Guide for the sliding middle tube of a lamp mast. Two identical guides, on opposite sides of the tube's foot, centre it in the outer tube and stop it at full height.

- Sliding tube: 26.9 mm outside, 1 mm wall, with an 8 mm hole on each side, 10 mm above its foot. Nothing may stand into its bore.
- Outer tube: 30 mm bore, which a clamp screw can press about 0.35 mm oval.
- A 5 mm pin crosses the sliding tube at the height of the holes, square to them. Its ends reach 14 mm from the axis.
- At full height the guide's upper end meets a shoulder that starts 13.7 mm from the axis, with 70 mm of tube still inside.
- The stop carries the whole stand when it is lifted by the lamp: 45 N, and jerks of about three times that.
- Greaseless, wet and dusty. 40,000 a year.

This is a dry bearing and a stop in one, so I mould it in acetal, which slides on steel without grease.

The shell is 70 mm long, so its upper end meets the shoulder just as 70 mm of tube is left. Its outside radius is 14.75 mm, which leaves 0.25 mm a side for the oval bore and overlaps the shoulder by about 1 mm. The wall is 1.2 mm.

A 7.8 mm peg drops into the tube's hole and ends flush with the bore. The outer tube shuts it in, so it needs no other fixing. A jerk of 135 N puts 68 N on each peg, or 1.4 MPa in shear.

Each shell stops 3 mm short of the half circle. That leaves a 6 mm gap between the two for the cross pin's ends, and lets the mould open straight along the peg. A flat along each edge, 13.95 mm from the axis, keeps the gate's stub off the outer tube.

CAD program (OpenSCAD, mm):

```openscad
// Middle shell.

$fn = 96;

TUBE_WALL = 1;
OUTER_D = 32;
MIDDLE_D = 26.9;
OVERLAP = 70;  // so much of each sliding tube stays in the next at full height
PEG_Z = 10;  // guide shells, pegged to the foot of each sliding tube
PEG_D = 8;
SHELL_PLAY = [[MIDDLE_D, 0.15], [OUTER_D, 0.25]];  // more in the outer tube, which a clamp screw presses oval
SHELL_FLAT = 1.05;  // a flat along each edge of a shell keeps the gate's stub off the tube

// Half a long guide bush with its peg along z. It also stops the tube at full height.
// The tube's axis is y, with up toward +y and the tube's foot at y = -10.
module make_shell(big, small) {
    bore = big / 2 - TUBE_WALL;

    module envelope() {
        translate([-(bore - SHELL_FLAT), 3])
            square([2 * (bore - SHELL_FLAT), big]);
    }

    module peg() {
        cylinder(d = PEG_D - 0.2, h = small / 2 + 0.5);
    }

    module inside() {
        rotate([90, 0, 0])
            cylinder(r = small / 2 - TUBE_WALL, h = 2 * PEG_Z, center = true);
    }

    translate([0, OVERLAP - PEG_Z, 0])
        rotate([90, 0, 0])
            linear_extrude(OVERLAP)
                intersection() {
                    difference() {
                        circle(r = bore - lookup(big, SHELL_PLAY));
                        circle(r = small / 2 + 0.1);
                    }
                    envelope();
                }

    difference() {
        peg();
        inside();
    }
}

make_shell(OUTER_D, MIDDLE_D);
```
